Two sealed ball bearings, 11 mm wide and 45 mm apart from middle to middle, carry a robot's wheel axle. Their inner rings, 21.4 mm outside, turn with the axle and are clamped along it by an M5 screw with up to 5 kN. This part passes that force from one ring to the other, so that the balls don't carry it. The axle has 15.01 mm seats and a thinner waist between them. Nothing may touch the bearings' seals or standing outer rings. The space is closed and dry, and 40 are needed each year.

The length follows from the bearings: 45 less 11 leaves 34 mm between the rings. What remains to choose is the tube's section and metal.

I turn it from 6061 bar, bore and faces in line, because a face out of square would tilt the rings. The bore is 15.2 mm, which slides over the 15.01 mm seats without force. The outside is 21 mm, 0.2 mm a side within the inner ring, so it can't rub on a seal. Chamfers of 0.4 mm in the bore keep burrs off the bearing faces.

With them the end faces have 145 mm², and 5 kN presses with 34 MPa. That is light for this alloy, so steel would only add weight. It needs no coating in a sealed housing.

The part in build123d (millimetres):

```python
"""Bearing spacer."""

from build123d import *

BEARING_W = 11
BEARING_SPAN = 45
SPACER_D = 21
SPACER_BORE = 15.2


def outline(points, plane=Plane.XY):
    """A sketch through points; a third number rounds that corner."""
    with BuildSketch(plane) as sketch:
        Polygon(*[p[:2] for p in points], align=None)
        for x, y, radius in (p for p in points if len(p) == 3):
            fillet(sketch.vertices().sort_by_distance((x, y, 0))[0], radius)
    return sketch.sketch


def turned(points, mode=Mode.ADD):
    """Revolves (radius, z) points about z."""
    revolve(outline(points, Plane.XZ), Axis.Z, mode=mode)


length = BEARING_SPAN - BEARING_W

inner, outer = SPACER_BORE / 2, SPACER_D / 2
with BuildPart() as spacer:
    turned([(inner + 0.4, 0), (outer, 0), (outer, length), (inner + 0.4, length), (inner, length - 0.4), (inner, 0.4)])

result = spacer.part
```
